- Guides a servo cable through a closed drone wing, so that the cable can be replaced without opening the skin.
- The cable is 3 mm thick. Its plug, 10 x 6 mm in section and 21.5 mm long with its nose, stays on while it is drawn through.
- The path is straight. It passes four plywood ribs at y 107 to 113, 215 to 219, 392 to 401 and 569 to 573 mm from the aircraft's centreline.
- The servo's middle is at y 624 and its case reaches inboard to y 613. The cable needs room to turn toward it.
- At the outermost rib the wing is 35 mm high inside.
- Only the cable's weight loads it, with vibration.
- 300 pieces a year.

The plug sets the bore. Across its corners it measures √(10² + 6²) = 11.7 mm, so a 14 mm bore lets it through at any angle. Light 16 mm PVC electrical conduit, with a 1 mm wall, has that bore. It is smooth inside, light and cheap, and it keeps the cable off the ribs' laser-cut edges. It also leaves plenty of wood above and below in a rib 35 mm high.

The only work is sawing to length and taking the burr off both mouths, where the cable bends over the edge. At 483 mm it starts flush with the root rib's inner face at y 107 and ends at y 590. That is 17 mm past the last rib, so a plug pushed in from the servo's side meets an open mouth and not a rib. The remaining 23 mm to the servo's case lets the 3 mm cable bend. Glue at the four ribs holds it.

The model, in build123d:

```python
"""Conduit. The aileron's lead is drawn through it with its plug on. Its z runs outboard from the root rib's inner face, at y 107."""

from build123d import *

PLY_THIN, PLY, PLY_THICK = 4, 6, 9
RIBS = [(107, PLY), (215, PLY_THIN), (392, PLY_THICK), (569, PLY_THIN), (750, PLY_THIN), (922, 6)]  # inboard face and thickness
CONDUIT = (16, 14)
CONDUIT_END = 590
ON_BASE = (Align.CENTER, Align.CENTER, Align.MIN)


def make_tube(d, bore, length, align=ON_BASE):
    with BuildPart() as tube:
        Cylinder(d / 2, length, align=align)
        Cylinder(bore / 2, length, align=align, mode=Mode.SUBTRACT)
    return tube.part


CONDUIT_LENGTH = CONDUIT_END - RIBS[0][0]

result = make_tube(*CONDUIT, CONDUIT_LENGTH)
```
